- 160 a year, four to each cargo drone: two in left-hand and two in right-hand corners. One part should serve both.
- Job: carries a landing leg's push to a solid corner block of the hub, because the hub's 2.3 mm bottom sheet can't.
- Datum: the leg's centre on the underside of that sheet; x outboard, y toward the block.
- Below: the leg's flat flange, an oval 50 mm across in x and 57 mm long in y since the leg leans, with two M6 threads at x = ±15, y = 0. Their screws come from above.
- Above: the sheet, then the block. An M8 bolt enters the block from below at (6.1, 85.5). On the line from the datum to that bolt, the block's underside begins 63 mm out.
- Load: 2.3 kN upward at the datum in a hard landing.
- Room: the hub's edge is at x = 30, and its clipped corner passes 13 mm from the M8 bolt's centre. An M5 nut, 8 mm across flats, hangs at (-14, -28).

The leg pushes up well short of the block, so the plate works as a lever in bending over the block's edge. At 63 mm the moment is 2.3 kN x 63 mm = 145 N m. A plate 10 mm thick and about 33 mm wide there sees some 270 MPa. That rules out 6061-T6 with any useful margin, so I use 7075-T6, which yields near 500.

The outline is the shortest one round its neighbours: a 50 mm disc that covers the leg's flange save for up to 3.5 mm on the side away from the block, a 13 mm radius round the M8 bolt, and straight tangents between. It stays 5 mm inside the hub's edge at x = 30, ends flush with the clipped corner and clears the hanging nut by nearly 2 mm.

All three holes are plain, 6.6 and 9 mm, with no countersinks. Turned over, the same plate therefore fits the mirrored corners. The outline is cut by laser. The holes are drilled in a jig, so they are round and square to the faces.

The model, in OpenSCAD:

```openscad
// Leg plate.
// Takes a main leg's landing load past the thin bottom plate, to the nearest corner block.
// As drawn, z = 0 is its lower face, 10 mm below the datum.

$fn = 96;

CLEAR_M6 = 6.6;
CLEAR_M8 = 9.0;
ARM_ANGLE = 22.5;
BLOCK_SCREW_R = 537;
SKID_X = 490;
LEG_PLATE_T = 10;
LEG_PLATE_END = 13;
LEG_TOP = [SKID_X, 120];
LEG_FLANGE_D = 50;
LEG_SCREW_Y = 15;

BLOCK_SCREW = BLOCK_SCREW_R * [cos(ARM_ANGLE), sin(ARM_ANGLE)];
LEG_PLATE_SCREW = BLOCK_SCREW - LEG_TOP;

module leg_plate() {
    linear_extrude(LEG_PLATE_T)
        difference() {
            hull() {
                circle(d = LEG_FLANGE_D);
                translate(LEG_PLATE_SCREW) circle(LEG_PLATE_END);
            }
            for (s = [1, -1])
                translate([s * LEG_SCREW_Y, 0]) circle(d = CLEAR_M6);
            translate(LEG_PLATE_SCREW) circle(d = CLEAR_M8);
        }
}

leg_plate();
```
